Needed: the outer skin of a round mobile robot's right side, which hirers will bump into door frames. Angles count from the nose toward the right; heights from the panel's foot, in mm.

- Outside radius 262.5, height 160, in line with its neighbours. The front panel ends at 75.6°, the rear one begins at 128.1°.
- Lugs and a stiffening rib are fixed inside it for good; the chassis plate carries it at 92° and 114°, 47.5 up.
- A flat radio antenna, 10 wide and 46 high, lies behind the skin at 79.7°, centred 83.5 up. Its signal must get out; a plastic cover will close any opening.
- Three round sockets, flanges 19 in diameter, sit behind the rear seam at 128°, at heights 63.5, 90.5 and 117.5. Plugs must reach them.
- Painted; light; replaceable alone. 200 a year.

At 200 a year a single-curved skin is best cut flat and rolled. I use 5052-H32 aluminium, 2.66 mm thick: it rolls and welds well, and weighs a third of steel of that thickness. Lugs and rib are welded in, and powder coating follows.

The panel runs from 77.2° to 127.9°. The rear seam is then about 1 mm wide.

Aluminium would shut the radio in, so the front end has a notch 25 deep, 104 high at the edge and 73 at its inner end. The antenna's middle lies 11 from the edge, so the whole antenna is inside the notch. Open to the edge, the notch lets one plastic cover close both it and most of the wider front seam.

The sockets straddle the rear seam, so each panel takes half of an upright slot, 24 wide and 107 high. That clears the 19 mm flanges, and no plug in them has to come off before the panel does.

The part in CadQuery (millimetres):

```python
"""Right panel."""

import math
import cadquery as cq

SKIN_T = 2.66  # aluminium of the shell


def polar(r, a):
    return (r * math.sin(math.radians(a)), -r * math.cos(math.radians(a)))


SHELL_R = 262.5
SHELL_IN = SHELL_R - SKIN_T
SHELL_Z, SHELL_H = 72.5, 160
SIDE_START = 77.2
REAR_SEAM = 128
REAR_GAP = 0.1
SIDE_END = REAR_SEAM - REAR_GAP
FRONT_CORNER, REAR_CORNER = 12, 5
INSERT_Z = 156
INSERT_DEPTH = 25
INSERT_LONG = 104
INSERT_SHORT = 73
PORT_Z, PORT_SLOT_W, PORT_SLOT_H = 154.5, 24, 107


def tangent(a, z=0, r=SHELL_R):
    """The plane that touches the shell at angle a: x runs round it, y up, z outward."""
    return cq.Plane(origin=(*polar(r, a), z), xDir=(*polar(1, a + 90), 0), normal=(*polar(1, a), 0))


def make_band(r0, r1, a0, a1, height):
    """A piece of a ring round the robot's axis."""
    middle = (a0 + a1) / 2
    return (
        cq.Workplane("XY")
        .moveTo(*polar(r0, a0))
        .threePointArc(polar(r0, middle), polar(r0, a1))
        .lineTo(*polar(r1, a1))
        .threePointArc(polar(r1, middle), polar(r1, a0))
        .close()
        .extrude(height)
    )


def make_panel(a0, a1, corners):
    """A rolled blank of the shell, with the corner radii at its two ends."""
    panel = make_band(SHELL_IN, SHELL_R, a0, a1, SHELL_H)
    for a, r in zip((a0, a1), corners):
        bottom, top = (
            cq.selectors.NearestToPointSelector((*polar(SHELL_R - SKIN_T / 2, a), z)) for z in (0, SHELL_H)
        )
        panel = panel.edges(bottom + top).fillet(r)
    return panel


def port_slot(a):
    """The upright slot that two panels share at a rear seam."""
    return (
        cq.Workplane(tangent(a, PORT_Z - SHELL_Z))
        .slot2D(PORT_SLOT_H, PORT_SLOT_W, 90)
        .extrude(10, both=True)
    )


def insert_outline(reach, play):
    """The trapezoid at a front seam. The plane lies at its middle; it reaches so far across the seam."""
    x0, x1, long, short = -INSERT_DEPTH / 2, INSERT_DEPTH / 2 - play, INSERT_LONG / 2 - play, INSERT_SHORT / 2 - play
    points = [(x0 - reach, -long), (x0, -long), (x1, -short), (x1, short), (x0, long), (x0 - reach, long)]
    return cq.Sketch().polygon(points + points[:1]).vertices(">X").fillet(6)


INSERT_MIDDLE = SIDE_START + math.degrees(INSERT_DEPTH / 2 / SHELL_R)


def make_left_panel():
    notch = (
        cq.Workplane(tangent(INSERT_MIDDLE, INSERT_Z - SHELL_Z))
        .placeSketch(insert_outline(5, 0))
        .extrude(10, both=True)
    )
    return (
        make_panel(SIDE_START, SIDE_END, (FRONT_CORNER, REAR_CORNER))
        .cut(notch)
        .cut(port_slot(REAR_SEAM))
    )


result = make_left_panel().mirror("YZ")
```
